This is the base of a spraying quadcopter's centre frame. Arms, legs and electronics all stand on it. Positions are in mm from its centre, x to the right and y to the rear.

- Four arms at 45 degrees to the axes. Each has two clamps, 84 and 118 out, with M4 screws 23.5 either side of the arm's line and a 3 mm dowel on it.
- Four leg sockets: M4 at (±87, ±100), each also sharing the clamp screw at (±66.8, ±100).
- Cover brackets: M3 at x ±99 and ±107, y ±36.
- Power board: M3 at (±34, ±16).
- Battery socket: body 44 x 19 at (0, 128), M3 at 27 either side.
- Cable grommet for a 20 mm hole in a 2 mm panel at (0, 96).
- At full thrust each arm pulls outward on the plate with 1.4 kN.
- Spray drift and rain; 500 a year.

Everything the plate carries can be reached from a flat sheet, so there is no reason to bend it. I laser cut it from 2 mm 7075-T6, which also suits the grommet. The arms' pull spreads over more than 200 mm of width and stresses the sheet little. Its high yield is for the local bending at the clamp feet.

The outline follows the outermost fixings and comes to about 245 x 308 mm, with 14 mm corner radii. The eight dowel holes are reamed to 3.02 mm, because they set the direction of the arms. All screw holes have clearance, 4.5 mm for M4 and 3.4 mm for M3, so they never fight the dowels. The battery socket's window is 0.3 mm larger than its body all round. About 12 mm of sheet remains between that window and the grommet hole. Black anodising protects the surface from spray.

The part in CadQuery (millimetres):

```python
"""Lower plate."""

import math
import cadquery as cq

CLEAR = {2.5: 2.9, 3: 3.4, 4: 4.5, 5: 5.5}
BOTH = (1, -1)
ARM_ANGLES = (315, 225, 135, 45)  # front right, front left, rear left, rear right
SKID_X, SKID_Z, LEG_Y, LEG_LEAN = 268, 14, 100, 21.5
PLATE_Z, PLATE_T = 438, 2


def polar(r, angle, across=0):
    a = math.radians(angle)
    return (r * math.cos(a) - across * math.sin(a), r * math.sin(a) + across * math.cos(a))


def leg_x(z):
    return SKID_X - (z - SKID_Z) * math.tan(math.radians(LEG_LEAN))


CLAMP_RS = (84, 118)
CLAMP_SCREW = 23.5
DOWEL_D = 3
PLATE_PLAN = [(0, 154), (69, 149), (124, 94), (116, 62)]  # a quarter
CLAMP_HOLES = [polar(r, a, s * CLAMP_SCREW) for a in ARM_ANGLES for r in CLAMP_RS for s in BOTH]
DOWEL_HOLES = [polar(r, a) for a in ARM_ANGLES for r in CLAMP_RS]
SOCKET_TAP_X = -14
SOCKET_HOLES = [(s * (leg_x(PLATE_Z) + SOCKET_TAP_X), t * LEG_Y) for s in BOTH for t in BOTH]
BRACKET_Y = 36
BRACKET_XS = (99, 107)
BRACKET_HOLES = [(s * x, t * BRACKET_Y) for s in BOTH for t in BOTH for x in BRACKET_XS]
BOARD_HOLES = [(s * 34, t * 16) for s in BOTH for t in BOTH]
INLET_AT, INLET_BODY, INLET_SCREW = (0, 128), (44, 19), 27  # QS10 panel socket for the pack
INLET_HOLES = [(INLET_AT[0] + s * INLET_SCREW, INLET_AT[1]) for s in BOTH]
GROMMET_AT = (0, 96)
GROMMET_HOLE = 20


def four_quarters(quarter):
    right = [(x, -y) for x, y in quarter] + quarter[::-1]
    return right + [(-x, y) for x, y in right[::-1] if x]


inlet = (
    cq.Workplane("XY")
    .center(*INLET_AT)
    .rect(INLET_BODY[0] + 0.6, INLET_BODY[1] + 0.6)
    .extrude(PLATE_T)
    .edges("|Z")
    .fillet(2)
)

result = (
    cq.Workplane("XY")
    .polyline(four_quarters(PLATE_PLAN))
    .close()
    .extrude(PLATE_T)
    .edges("|Z")
    .fillet(14)
    .faces(">Z")
    .workplane(origin=(0, 0, PLATE_T))
    .pushPoints(CLAMP_HOLES + SOCKET_HOLES)
    .hole(CLEAR[4])
    .pushPoints(BRACKET_HOLES + BOARD_HOLES + INLET_HOLES)
    .hole(CLEAR[3])
    .pushPoints(DOWEL_HOLES)
    .hole(DOWEL_D + 0.02)
    .pushPoints([GROMMET_AT])
    .hole(GROMMET_HOLE)
    .cut(inlet)
)
```
